- Turns a small camera about its tilt axis, driven by a servo; 96° of travel, back and forth, at 60°/s.
- Drive: 28-tooth nylon wheel, module 0.5, 20° pressure angle, 2.4 mm wide, teeth thinned by 0.06 mm, on a parallel axis 15.5 mm away.
- Servo stall torque: 35 N mm, reached if the camera is blocked.
- Seat: a plastic key, 3 x 4 mm and 2.4 long, its end chamfered by 0.3, centred on the tilt axis. No play is wanted there.
- Space, along the axis from the camera's middle: shoulder at 10.8 mm, housing wall at 13.45. Around the axis: 9.3 mm radius.
- No grease, dust possible, 0 to 40 °C.
- 100,000 a year.

The axes' distance and the 28-tooth wheel call for 2 x 15.5 / 0.5 − 28 = 34 teeth. The tip radius is then 9 mm, which leaves 0.3 mm to the housing.

At stall the gear sees 35 x 34 / 28 = 42 N mm, or 5 N at the 8.5 mm pitch radius. Over a 2.4 mm face the teeth bend at about 11 MPa, far below what acetal stands. Acetal also runs dry against nylon with little wear, and it moulds accurately at this size.

The gear is a plain disc as wide as its partner and as long as the key, so it leaves 0.25 mm to the wall. The rectangular hole is 0.05 mm smaller than the key each way. That light press takes out the play, while the flat sides carry the torque: counting only the long ones, over the 2.1 mm behind the key's chamfer, 42 / 5.6 gives under 8 MPa. The teeth are thinned by 0.06 mm, as the partner's are, which gives 0.12 mm of backlash, so moulding errors won't jam the pair.

CAD program (CadQuery, mm):

```python
"""Camera gear. z is the tilt axis, pointing away from the camera; z = 0 is the face on the shoulder, 10.8 mm from the camera's middle."""

from math import acos, cos, pi, radians, sin, tan
import cadquery as cq

MODULE = 0.5
CAMERA_TEETH = 34
GEAR_T = 2.4
BACKLASH = 0.12
KEY = (3, 4)


def gear_outline(teeth):
    """Involute spur teeth, 20 degrees, with a tooth on +x."""
    pitch = MODULE * teeth / 2
    base, root, tip = pitch * cos(radians(20)), pitch - 1.25 * MODULE, pitch + MODULE
    involute = lambda r: tan(acos(min(base / r, 1))) - acos(min(base / r, 1))
    flank = [(r, (pi * MODULE - BACKLASH) / (4 * pitch) + involute(pitch) - involute(r)) for r in (root, (root + tip) / 2, tip)]
    sides = [[(r * cos(2 * pi * k / teeth + way * a), r * sin(2 * pi * k / teeth + way * a)) for r, a in flank[::-way]] for k in range(teeth) for way in (-1, 1)]
    outline = cq.Workplane("XY").moveTo(*sides[-1][2])
    for start, middle, end in sides:
        outline = outline.lineTo(*start).threePointArc(middle, end)
    return outline.close()


key = cq.Workplane("XY").box(KEY[0] - 0.05, KEY[1] - 0.05, 3 * GEAR_T)
gear = gear_outline(CAMERA_TEETH).extrude(GEAR_T).cut(key)

result = gear
```
